In the station that empties a robot vacuum, this duct leads dirt from the robot's port to an upright tube. The datum is the floor under the intake's centre, with x toward the tube and y to the left. The tube, 32 mm outside and 29 mm inside, stands at x 247.4, y −36 with its foot, chamfered 0.7 × 2 mm outside, at z 21, and a 32 × 2 mm O-ring centred at z 33 seals it. The robot's tyre plane passes z 18.5 over the datum and rises 4° along x. A silicone lip, 28 × 47 mm inside when free, grips a rim from 2.3 mm below that plane to 0.8 mm above it; all else near the intake stays 2.2 mm below. The station's ramp, an ABS skin 2.2 mm thick, lies just above the duct and rests on it under a person's foot. An ABS base meets the duct at z 6.5, round an opening 286.5 × 50 mm whose near end is centred at x −17.5, y 2.2 and which bears 7° right. A cover closes it at z 3.5. Suction is 0.18 bar, crumbs measure 10 mm, and 30,000 are needed yearly.

The base and its cover already form a floor, so the duct can be an upturned tray that is open below. It is injection moulded in ABS, which welds to the base. Intake and tube socket both open straight up, so the mould needs no slides.

Walls and roof are 2 mm thick. Only the socket is thicker, up to 3.5 mm below its O-ring, as a waist there would need slides; it may sink a little on its outside, where that does no harm. Across the 50 mm span, suction bends the roof to 0.018 × 50² / (2 × 2²) = 5.6 MPa, which is little for ABS. A foot on the ramp loads it far more. Taken as a heel of 800 N on 60 × 60 mm, it brings the pressure to 0.222 + 0.018 = 0.24 MPa. Ramp and roof sag together, so the roof bears 2³ / (2³ + 2.2³) = 43% of this: 0.43 × 0.24 × 50² / (2 × 2²) = 32 MPa. ABS yields at about 40 MPa, so the roof carries a standing adult with only a fifth in hand, and a stamp may overload it. The first mouldings must be stamped on under the ramp. If the roof yields, it must grow inward to 3 mm, which only takes steel off the mould's core, lowers the stress to 24 MPa and still leaves the crumbs 10.5 mm. The roof follows the tyre plane from the intake and then runs level at z 21. This leaves about 11.5 mm above the cover at the intake's front edge, and 15.5 mm further on.

The collar round the intake is slightly larger than the free lip, so the lip stays stretched. In the socket the tube stands on a ledge 1.7 mm wide. The O-ring's seat leaves 1.6 mm for its 2 mm section, a squeeze of a fifth, and its mouth flares to let the ring in.

The model, in build123d:

```python
"""Floor duct. An upturned tray, 50 wide inside and 9.5 to 15.5 high above its cover, with a collar for the lip and a socket for the riser, the upright tube, and its O-ring.
The brief's datum lies at x -35.4, y -46 in this program."""

from build123d import *

WALL, DRAFT, DEEP_DRAFT = 2, 1, 0.55
DOCK_TILT, DOCK_LIFT = 4, 21
PORT_MID = -46
INTAKE = (-48, -23, 22)
COLLAR_Z = 0.8
ROOF_Z = -2.3
DUCT_START, DUCT_ANGLE, DUCT_RUN, DUCT_W, DUCT_FOOT, DUCT_TOP = (-35, PORT_MID), -7, (-18, 268.5), 50, 6.5, 21
RISER = (212, -82)
RISER_D = 32
RISER_WALL = 1.5
RISER_SEAT = 14
ADD, CUT, KEEP = Mode.ADD, Mode.SUBTRACT, Mode.INTERSECT
HERE = Location()
DOCKED = Pos(0, 0, DOCK_LIFT) * Rot(0, -DOCK_TILT, 0)


def frame(origin, x_dir, z_dir):
    return Plane(origin, x_dir=x_dir, z_dir=z_dir).location


def rect(x0, x1, y0, y1, r=0):
    with BuildSketch() as outline:
        with Locations(((x0 + x1) / 2, (y0 + y1) / 2)):
            Rectangle(abs(x1 - x0), abs(y1 - y0))
        if r:
            fillet(outline.vertices(), r)
    return outline.sketch


def disc(place, d):
    with BuildSketch() as outline:
        with Locations(tuple(place[:2])):
            Circle(d / 2)
    return outline.sketch


def poly(*points):
    """A closed outline; a third number rounds that corner."""
    flat = [p[:2] for p in points]
    area = sum(a[0] * b[1] - b[0] * a[1] for a, b in zip(flat, flat[1:] + flat[:1]))
    with BuildSketch() as outline:
        Polygon(*(flat if area > 0 else flat[::-1]), align=None)
        for x, y, r in (p for p in points if len(p) > 2):
            fillet(outline.vertices().sort_by_distance((x, y, 0))[0], r)
    return outline.sketch


def drafted(outlines, z0, z1, mode=ADD, draft=DRAFT, at=HERE):
    """Extrudes outlines from z0 to z1; they narrow by the draft on the way."""
    solids = []
    for outline in outlines if isinstance(outlines, list) else [outlines]:
        face = outline.face() if outline.face().normal_at().Z > 0 else -outline.face()
        solid = extrude(face, abs(z1 - z0), taper=draft, mode=Mode.PRIVATE).solid()
        solids.append(at * Pos(0, 0, z0) * (solid if z1 > z0 else solid.mirror(Plane.XY)))
    add(solids, mode=mode)


def deep(outlines, z0, z1, mode=ADD, at=HERE):
    drafted(outlines, z0, z1, mode, DEEP_DRAFT, at)


def straight(outlines, z0, z1, mode=ADD, at=HERE):
    drafted(outlines, z0, z1, mode, 0, at)


def posts(places, d, z0, z1, mode=ADD, at=HERE):
    """Round bosses or cored holes, widest at z0."""
    deep([disc(p, d) for p in places], z0, z1, mode, at)


def holes(places, d, z0, z1, at=HERE):
    straight([disc(p, d) for p in places], z0, z1, CUT, at)


SIDE_VIEW = frame((0, 0, 0), (1, 0, 0), (0, -1, 0))  # outlines in x and z


def turned(*profile, mode=ADD, at=HERE):
    """Revolves a profile of (radius, z) points."""
    add(at * revolve(SIDE_VIEW * poly(*profile).face(), Axis.Z, mode=Mode.PRIVATE).solid(), mode=mode)


RUN = Pos(*DUCT_START) * Rot(0, 0, DUCT_ANGLE)  # along the station's floor duct


def intake(grow):
    x0, x1, y = INTAKE
    return x0 - grow, x1 + grow, PORT_MID - y - grow, PORT_MID + y + grow, 2 + grow


def duct_size(grow):
    """The floor duct's inside, along its run."""
    return DUCT_RUN[0] - grow, DUCT_RUN[1] + grow, -DUCT_W / 2 - grow, DUCT_W / 2 + grow, 6 + grow


def duct_block(inset):
    """Its roof rises with the ramp's underside, and then runs level."""
    with BuildPart() as block:
        drafted(rect(*duct_size(WALL - inset)), DUCT_FOOT, DUCT_TOP - inset, at=RUN)
        straight(rect(-100, 100, -120, 0), ROOF_Z - inset, 20, CUT, DOCKED)
    return block.part


r, mouth, middle = RISER_D / 2, DUCT_TOP + RISER_SEAT, (INTAKE[0] + INTAKE[1]) / 2
under_lip = Pos((DOCKED * Pos(middle, 0, (ROOF_Z + COLLAR_Z) / 2)).position.X - middle, 0, 0)
with BuildPart() as duct:
    add(duct_block(0))
    with BuildPart():
        drafted(rect(*intake(1.9)), 13, 22, at=under_lip)
        straight(rect(*intake(6)), ROOF_Z - 1, COLLAR_Z, KEEP, DOCKED)
    posts([RISER], RISER_D + 7.4, DUCT_TOP, mouth + 1.5)
    add(duct_block(WALL), mode=CUT)
    drafted(rect(*intake(0.1)), 11, 22, CUT, at=under_lip)
    turned((0, DUCT_TOP), (r + 0.16, DUCT_TOP), (r + 0.3, mouth - 3), (r + 1.6, mouth - 3), (r + 1.65, mouth + 0.8), (r + 2.3, mouth + 1.5), (0, mouth + 1.5), mode=CUT, at=Pos(*RISER))
    holes([RISER], RISER_D - 2 * RISER_WALL, DUCT_TOP - WALL, DUCT_TOP)

result = duct.part
```
